- One of two equal discs that grip a steel star between them in a robot joint's holding brake. The discs turn with the motor shaft; the star slips when it is caught.
- Shaft: 18 mm across, with two flats 17.1 mm apart.
- Star: 1.5 mm sheet, bore 18.2 mm.
- A spring presses the stack with 100 N.
- The pair must slip at about 0.68 Nm, dry, and stay steady over years.
- No torque may reach the spring or its nut.
- Each disc has 1.2 mm of length on the shaft.
- 16,000 a year.

Slip torque fixes the size. Dry bronze on steel has a friction of about 0.3, so two faces under 100 N need a mean radius of 0.68 / (2 × 0.3 × 100) = 11.3 mm. With the 18 mm shaft inside, that gives an outside of 27 mm. The pressure is then only about 0.3 MPa, which keeps wear low.

Phosphor bronze does not seize on the steel star and needs no oil, which would upset the torque. The washer is a flat shape, so I blank it from 1.2 mm strip.

The hole copies the shaft: 18.1 mm round, with flats 17.2 mm apart. The flats drive the washer, so the slip happens only at the star and nothing tries to turn the nut. With 0.1 mm of play the washer still slides along the shaft and follows the spring as the faces wear.

The model, in FreeCAD:

```python
"""Large friction washer."""

import math
import FreeCAD as App
import Part
from FreeCAD import Vector

WASHER = 1.2
WASHER_W = 4.5
WASHER_PLAY = 0.1
FLAT = 0.45

brake_d = 18
brake_flats = brake_d - 2 * FLAT
washer_d = brake_d + 2 * WASHER_W


def make_friction_washer():
    r = (brake_d + WASHER_PLAY) / 2
    y = (brake_flats + WASHER_PLAY) / 2
    x = math.sqrt(r ** 2 - y ** 2)
    keyed = Part.Wire([
        Part.Arc(Vector(x, -y, 0), Vector(r, 0, 0), Vector(x, y, 0)).toShape(),
        Part.LineSegment(Vector(x, y, 0), Vector(-x, y, 0)).toShape(),
        Part.Arc(Vector(-x, y, 0), Vector(-r, 0, 0), Vector(-x, -y, 0)).toShape(),
        Part.LineSegment(Vector(-x, -y, 0), Vector(x, -y, 0)).toShape(),
    ])
    washer = Part.makeCylinder(washer_d / 2, WASHER)
    return washer.cut(Part.Face(keyed).extrude(Vector(0, 0, WASHER)))


result = make_friction_washer()
Part.show(result)
```
